- The only upright of a steered fork; it carries a wheel with its drive.
- Datum: the axle and the wheel's middle plane. The floor is 200 below the axle.
- Wheel drive: flange 270 across, seated 102 from the middle plane; pilot 190; eight M16 threads on a 230 circle. Its motor, which reaches 86 from the axle at its plug, is put in from the wheel's side.
- Above: a plate, underside 215 over the axle. Two ties, 20 thick and 68 deep, meet the cheek 155 either side of the axle's line.
- An 18 mm motor cable crosses over the top in the middle.
- In plan this part must stay within 225 of the steering axis, which crosses the axle at the middle plane.
- 52 kN wheel load (12 t lying 210 off the vehicle's centre), 4.5 kN side push at the floor, 1,500 N m drive torque.
- Yearly need: 48.

One upright has to take the wheel's whole offset in bending. Its middle lies 120 mm from the wheel's: 52 × 0.12 = 6.2 kN m, plus 4.5 × 0.385 = 1.7 from the side push. Above the drive's flange the weakest section runs through the cable notch and two cable-tie holes, where about 270 of 330 mm remain. At 40 mm thick that gives 8.0 kN m / 72,000 mm³ = 111 MPa, without counting the ties.

The plate's outline is plasma-cut from S355; the eight screw holes and four cable-tie holes are too narrow for that in 40 mm and are drilled. Below the ties it narrows to a 140 mm radius round the drive.

The 190 pilot and a seat 2 mm deep are milled in one set-up after the fork is welded, so the axle comes out square to the steering axis. The motor passes through the pilot with at least 9 mm to spare. A notch 44 wide and 35 deep lets the cable over the top.

The part in CadQuery (millimetres):

```python
"""Fork cheek.

The origin is on the axle, in the face toward the wheel, 100 from the wheel's middle plane; y points up and z away from the wheel.
"""

import math
import cadquery as cq

WHEEL_D = 400
RING_Z = 437
FORK_TOP_T = 22
DRAIN_D = 9
CABLE_SLOT = 44
CABLE_NOTCH = 35
FORK_T = 40
FORK_W = 330
FORK_NOSE = 140
TIE_H = 68
FORK_Z = RING_Z - FORK_TOP_T
DRIVE_FLANGE_D = 270
DRIVE_PILOT = 190
DRIVE_PCD = 230
DRIVE_RECESS = 2
WHEEL_SCREWS = 8
CLEARANCE = {3: 3.4, 4: 4.5, 5: 5.5, 6: 6.6, 8: 9, 10: 11, 12: 13.5, 14: 15.5, 16: 17.5, 20: 22, 24: 26}
SIDES = (1, -1)


def polar(radius, angle):
    return radius * math.cos(math.radians(angle)), radius * math.sin(math.radians(angle))


def circle_of(diameter, count, start=0):
    return [polar(diameter / 2, start + 360 * k / count) for k in range(count)]


def both(points):
    """The points and their mirror images about the first axis's zero."""
    return sorted({(s * u, v) for u, v in points for s in SIDES})


DRIVE_FLANGE_POINTS = circle_of(DRIVE_PCD, WHEEL_SCREWS, 180 / WHEEL_SCREWS)
CHEEK_HOLES = both([(FORK_W / 2 - 50, FORK_Z - WHEEL_D / 2 - 30), (CABLE_SLOT, FORK_Z - WHEEL_D / 2 - 55)])  # for cable ties


def make_fork_cheek():
    top, side = FORK_Z - WHEEL_D / 2, FORK_W / 2
    shoulder = top - TIE_H - 10
    lean = math.degrees(math.atan2(shoulder, side) - math.acos(FORK_NOSE / math.hypot(shoulder, side)))
    half = [polar(FORK_NOSE, lean), (side, shoulder), (side, top)]
    cheek = (
        cq.Workplane("XY")
        .polyline(half + [(-x, y) for x, y in half[::-1]])
        .threePointArc((0, -FORK_NOSE), half[0])
        .close()
        .pushPoints([(0, 0)])
        .circle(DRIVE_PILOT / 2)
        .pushPoints(DRIVE_FLANGE_POINTS)
        .circle(CLEARANCE[16] / 2)
        .pushPoints(CHEEK_HOLES)
        .circle(DRAIN_D / 2)
        .extrude(FORK_T)
    )
    notch = (
        cq.Workplane("XY", origin=(0, top, 0))
        .rect(CABLE_SLOT, 2 * CABLE_NOTCH)
        .extrude(FORK_T)
        .edges("|Z")
        .fillet(12)
    )
    recess = cq.Workplane("XY").circle((DRIVE_FLANGE_D + 1) / 2).extrude(DRIVE_RECESS)
    return cheek.cut(notch).cut(recess)


result = make_fork_cheek()
```
